- Closes the mouth of a forged suspension hook, so that a slack hook can't slip off its eye of 14 mm round bar. It carries none of the hanging load.
- Datum: the pivot axis; x toward the hook's tip, z up (mm).
- Pivot: a 3 mm rivet, 16.5 between its heads, through hook cheeks 13.6 wide.
- Tip: 9 wide; its inner edge is at x 6.5, z 24, and the latch closes against it from inside. Below that the edge slopes out to x 12, z 19.
- Hook body: 13 wide; its inner edge runs from x −5.5, z 9.5 to x −13, z 18.
- Motion: pushed 48° inward, the latch must let the bar pass.
- A torsion spring between the cheeks presses it outward at z 10.
- Indoors, with dust and oil mist. 8,000 a year.

The latch must straddle the hook, meet its tip and fold out of the bar's way. A channel of 0.91 mm DC01 does this, pressed in a progressive die and painted against the oil mist.

The wings stand 14.4 mm apart inside, which leaves 0.4 mm on each side of the cheeks. Outside they measure 16.2 mm, so the rivet's heads, 16.5 mm apart, don't clamp them.

The back lies 6.5 mm from the pivot and ends 24 mm above it, where it meets the tip. Between its bends it is flat for 10.8 mm, more than the tip's 9 mm. Folded in by 48°, it leaves about 15 mm for the 14 mm bar.

The wings reach back beside the hook's body with 0.7 mm of play a side, so the body takes a sideways push. The bends have an inner radius of 1.8 mm, twice the thickness, and the 3.2 mm pivot holes start 2.2 mm away from them, so bending doesn't pull them oval.

CAD program (CadQuery, mm):

```python
"""Latch."""

import cadquery as cq

LATCH_HOLE = 3.2
LATCH_T = 0.91
LATCH_W = 14.4
LATCH_BEND = 1.8
LATCH_BACK = 6.5
LATCH_L = 24
LATCH_WING = (3.5, -2), (0, -6.5, 3), (-10.5, 10, 3), (-11, 15, 1), (-3.5, 16, 8), (1, LATCH_L, 1)


def outline(*corners):
    """A polygon; a third number rounds that corner."""
    sketch = cq.Sketch().polygon([c[:2] for c in (*corners, corners[0])])
    for x, y, radius in (c for c in corners if len(c) == 3):
        nearest = cq.selectors.NearestToPointSelector((x, y, 0))
        sketch = sketch.reset().vertices(nearest).fillet(radius)
    return sketch.reset()


def block(back, width, radius):
    """A block that ends at x = back, with its two upright back edges rounded."""
    return (
        cq.Workplane("XY")
        .box(30, width, 60, centered=(False, True, True))
        .translate((back - 30, 0, 0))
        .edges("|Z and >X")
        .fillet(radius)
    )


def latch_side():
    return outline((LATCH_BACK + 1, LATCH_WING[0][1]), *LATCH_WING, (LATCH_BACK + 1, LATCH_L))


side = (
    cq.Workplane("XZ")
    .placeSketch(latch_side().circle(LATCH_HOLE / 2, mode="s"))
    .extrude(LATCH_W, both=True)
)

latch = (
    block(LATCH_BACK, LATCH_W + 2 * LATCH_T, LATCH_BEND + LATCH_T)
    .cut(block(LATCH_BACK - LATCH_T, LATCH_W, LATCH_BEND))
    .intersect(side)
)

result = latch
```
